At the end of a robot carriage, a torch cleaning stand needs a platform between two upright side plates.

Datum: x = 0 on the inner face of the mast-side plate, y = 0 at the mast's centre, z = 0 on the platform's top.

1. The side plates are 747 mm apart and can be welded to. They reach to y = 265.
2. A 70 mm square mast socket stands at x = −35, touching the side plate, and passes down through the platform. It is lowered in from above.
3. The stand is bolted with four M8 at x = −459 and −639, y = −31 and 201. It weighs about 30 kg, with its centre of mass some 0.3 m up, and the carriage accelerates at up to 5 m/s² along y.
4. A lower deck ends at y = −144, 170 mm below. The step between the two must be closed.
5. Welding shop surroundings.
6. Quantity: 200 a year.

The stand's weight decides the thickness and the step decides the shape. It is one sheet of 4.76 mm S235, laser-cut and bent twice.

In front the sheet slopes down 178 mm and ends 8 mm below the lower deck's top, so the step is closed. At the rear a 90 mm lip stiffens the free edge. The ends are welded to the side plates.

With 300 N at the middle of the 747 mm span, the moment is 300 × 0.747 / 4 = 56 N m. The flat top alone, about 330 mm deep, then sees 45 MPa, before the folds help.

When the carriage accelerates, 30 × 5 × 0.3 = 45 N m tips the stand. Its screw rows are 232 mm apart in y, so one row bears 150 + 45 / 0.232 = 344 N. If half the flat top took that alone at the middle of the span, it would see 344 × 0.747 / 4 = 64 N m and 103 MPa, against a yield strength of 235 MPa.

The mast's cut-out leaves 2 mm round the socket and is open toward the side plate, because the socket touches that plate. The stand's screws pass through 9 mm holes, with nuts below.

The part in OpenSCAD (millimetres):

```openscad
// Upper deck, in the carriage's coordinates: the brief's datum lies at (627, 830, 850).

$fn = 96;
eps = 0.1;

CLEAR_8 = 9;  // ISO 273 medium
PLATE_3_16 = 4.76;
UPPER_DECK_Z = 850;
UPPER_DECK_X = [-120, 627];
UPPER_DECK_PATH = [  // bent sheet, by its middle line, in y and z
    [689, 672],
    [750, UPPER_DECK_Z - PLATE_3_16 / 2],
    [1080, UPPER_DECK_Z - PLATE_3_16 / 2],
    [1080, 760]
];
BEND_RADIUS = 6;  // inside the bend
MAST_AT = [592, 830];
SOCKET = 70;
STAND_AT = [138, 915];
STAND_BOLTS = [for (u = [-150, 30], v = [-116, 116]) [u, v]];

half = SOCKET / 2 + 2;

function polar(r, angle) = r * [cos(angle), sin(angle)];

function arc(centre, r, from, to) =
    let (n = ceil($fn * abs(to - from) / 360))
    [for (i = [0:n]) centre + polar(r, from + (to - from) * i / n)];

// One face of the bent sheet, at radius r round both bends.
function sheet_face(r) =
    let (
        path = UPPER_DECK_PATH,
        middle = BEND_RADIUS + PLATE_3_16 / 2,
        leg = path[1] - path[0],
        slope = atan2(leg[1], leg[0]),
        front = path[1] + middle * [tan(slope / 2), -1],
        back = path[2] - [middle, middle]
    )
    concat(
        [path[0] + polar(r - middle, 90 + slope)],
        arc(front, r, 90 + slope, 90),
        arc(back, r, 90, 0),
        [path[3] + [r - middle, 0]]
    );

// Bent sheet: the middle line thickened to both sides, with a radius at each bend.
module folded() {
    outer = sheet_face(BEND_RADIUS + PLATE_3_16);
    inner = sheet_face(BEND_RADIUS);
    translate([UPPER_DECK_X[0], 0, 0])
        rotate([90, 0, 90])
            linear_extrude(UPPER_DECK_X[1] - UPPER_DECK_X[0])
                polygon(concat(outer, [for (i = [len(inner) - 1:-1:0]) inner[i]]));
}

module block(x0, x1, y0, y1, z0, z1, r) {
    translate([x0, y0, z0])
        linear_extrude(z1 - z0)
            offset(r = r) offset(delta = -r)
                square([x1 - x0, y1 - y0]);
}

module drilled(places, d, depth, centre) {
    for (p = places)
        translate([centre[0] + p[0], centre[1] + p[1], UPPER_DECK_Z - depth - eps])
            cylinder(d = d, h = depth + 2 * eps);
}

difference() {
    folded();
    block(MAST_AT[0] - half, MAST_AT[0] + half + 9,
          MAST_AT[1] - half, MAST_AT[1] + half, 840, 860, 3);
    drilled(STAND_BOLTS, CLEAR_8, PLATE_3_16, STAND_AT);
}
```
